This is the inner half of a drone's plug-in battery, and slides into a tunnel 37.8 x 19 mm at its mouth, with 1.5 mm corner radii, 69.9 mm deep and narrowing 0.5° a side. From the middle of that mouth, a cap outside has a rebate 0.9 mm deep that starts 0.3 mm out, 45.8 mm wide and from 9.5 mm below to 15.9 mm above; a circuit board lies 2 mm out, with 1.3 mm holes at (±18.9, -3), a connector of 15 x 3.4 mm passes 11.3 mm above, and a latch hook 6 mm wide works through the floor from 4.2 mm inside the mouth and may bring 30 N when someone pulls. It holds two lithium cells of 64 x 34 x 7 mm that swell by a tenth; 60,000 a year.

Lithium cells call for a flame-retardant plastic, so I take PC-ABS V0. The case is a deep moulded box that shares the tunnel's half-degree taper. That taper is also its draft, and 0.2 mm of play a side remains along the whole length.

Walls are 0.9 mm, about the least that PC-ABS fills in so deep a box. At the narrow end the inside is still 15.6 mm high. The two cells take 14 mm, so 1.6 mm is left for swelling, a little over the tenth.

A flange round the open end fits the cap's rebate, where the two are welded. It has a slot for the connector. Four pads, 0.8 mm high, carry the circuit board, and pegs on two of them locate it.

A notch for the hook, 6.4 mm wide, starts just behind the cells. Even if its front edge takes the whole pull, 30 N over 6 x 0.9 mm is only 5.6 MPa.

CAD program (CadQuery, mm):

```python
"""Battery case. The middle of the tunnel's mouth is at (0, 51.4, 34); y points out of it, to the drone's tail, and z points up."""

import math
import cadquery as cq

WALL = 1.0  # the tunnel's floor
THIN = 0.9  # the case's walls and flange
SLIDE_DRAFT = 0.5
LEAN = [(-81, 10), (-20, 10), (5, 12), (38, 12), (54, 8)]  # y, lean of the drone's sides in degrees; the cap takes the last
CROWN_R = 120
ROLL_OFF = 8
TAIL_Y = 51.4
LUG_TOP = 28
LOWER_DECK = 23.5
TUNNEL_W = 37.8
TUNNEL_H = 19
TUNNEL_R = 1.5
TUNNEL_Z = LOWER_DECK + WALL + TUNNEL_H / 2
PEG_D = 1.2
PACK_T = 1.0
DRIVE_Z = 47
PLUG_W = 15
PLUG_H = 3.4
CAP = [(51.7, 24.1, 51.1, 23.5), (54.7, 23.4, 50.2, 23.6), (57.4, 22.3, 48.5, 23.8), (59.7, 20.7, 46.1, 24.1), (61.1, 18.6, 43.3, 24.6), (61.7, 16.8, 40.9, 25.2)]  # y, half width, top, bottom
CASE_PLAY, CASE_NOSE = 0.2, -18.2
CASE_REAR = CAP[0][0] + THIN
PACK_Y, PACK_PEGS, PACK_PADS, PACK_PAD_D = 53.4, [(18.9, 31), (-18.9, 31)], [(9.8, 45.6), (-9.8, 45.6)], 2.2  # the board is trapped between case and cap
HOOK, HOOK_W = [(47.2, 26), (47.2, 24.75), (49, 23.7), (49.4, 23.7), (49.4, 26)], 6
LATCH_PLAY = 0.1


def tan(degrees):
    return math.tan(math.radians(degrees))


def oblong(width, height, radius=0.0, inset=0.0):
    """A rectangle, with rounded corners if it has a radius, moved inward by inset."""
    sketch = cq.Sketch().rect(width - 2 * inset, height - 2 * inset)
    if radius:
        sketch = sketch.vertices().fillet(max(radius - inset, 0.2)).reset()
    return sketch


def prism(z, width, height, start, end, draft, inset=0.0, radius=0.0):
    """An oblong drawn from one y to another; it narrows by the draft on its way."""
    first = oblong(width, height, radius, inset)
    last = oblong(width, height, radius, inset + abs(end - start) * tan(draft))
    return (
        cq.Workplane("XZ", origin=(0, start, z))
        .placeSketch(first, last.moved(cq.Location(cq.Vector(0, 0, start - end))))
        .loft(ruled=True)
    )


def posts(places, diameter, start, end):
    """Round bosses from one y to another."""
    return cq.Workplane("XZ", origin=(0, start, 0)).pushPoints(places).circle(diameter / 2).extrude(start - end)


def blend(poles, weights):
    return tuple(sum(w * p[i] for w, p in zip(weights, poles)) / sum(weights) for i in (0, 1))


def section(y, half, top, base, lean, roll, foot):
    """Across the body: leaning sides that roll over into a crowned top."""
    crown = lambda x: (x, top - x * x / (2 * CROWN_R))
    side = lambda z: (half - tan(lean) * (z - base), z)
    edge = crown(side(top)[0])[1]
    x = side(edge)[0]
    knee = edge - min(roll, 0.75 * (edge - base))
    poles = [(half - 0.3, foot), side(base), side((base - 3 + knee) / 2), side(knee), (x, edge), crown(x - roll), crown((x - roll) / 2)]
    poles = [*poles, (0, top), *((-px, pz) for px, pz in reversed(poles))]
    # where the uniform cubic B-spline of these poles passes its knots, and its slopes at the ends
    knots = [
        poles[0],
        blend(poles[1:4], (3, 7, 2)),
        *(blend(poles[k : k + 3], (1, 4, 1)) for k in range(2, len(poles) - 4)),
        blend(poles[-4:-1], (2, 7, 3)),
        poles[-1],
    ]
    slopes = [tuple(3 * (b[i] - a[i]) for i in (0, 1)) for a, b in (poles[:2], poles[-2:])]
    return (
        cq.Workplane("XZ", origin=(0, y, 0))
        .spline(knots, tangents=slopes, parameters=[float(k) for k in range(len(knots))], scale=False)
        .close()
    )


def tunnel(front, rear, inset=0.0):
    """The battery's way: it narrows toward the nose."""
    return prism(TUNNEL_Z, TUNNEL_W, TUNNEL_H, rear, front, SLIDE_DRAFT, inset + (TAIL_Y - rear) * tan(SLIDE_DRAFT), TUNNEL_R)


def cap_section(row, roll=ROLL_OFF, inset=0.0):
    y, half, top, bottom = row
    return section(y, half - inset, top - inset, LUG_TOP + 1.5, LEAN[-1][1], roll, bottom + 0.85 * inset)


def cap_mouth(play=0.0):
    """The rebate in the cap that takes the case's flange."""
    return cap_section(CAP[0], ROLL_OFF - 1.5, 1.2 + play).extrude(-THIN)


def hook_notch():
    return prism(LOWER_DECK + 0.8, HOOK_W + 4 * LATCH_PLAY, 3, HOOK[0][0] - 2 * LATCH_PLAY, CASE_REAR + 1, -SLIDE_DRAFT)


plug_y = CAP[0][0] - 0.1
plug = (
    cq.Workplane("XZ", origin=(0, plug_y, DRIVE_Z - PLUG_H / 2))
    .rect(PLUG_W + 2 * 0.15, PLUG_H + 2 * 0.15)
    .extrude(plug_y - (CASE_REAR + 1))
)

case = (
    tunnel(CASE_NOSE, CASE_REAR, CASE_PLAY)
    .union(cap_mouth(0.03))
    .cut(tunnel(CASE_NOSE + THIN, CASE_REAR + 1, CASE_PLAY + THIN))
    .cut(plug)
    .cut(hook_notch())
    .union(posts(PACK_PEGS + PACK_PADS, PACK_PAD_D - 0.1, CASE_REAR, PACK_Y))
    .union(posts(PACK_PEGS, PEG_D, PACK_Y, PACK_Y + PACK_T - 0.1))
)

result = case
```
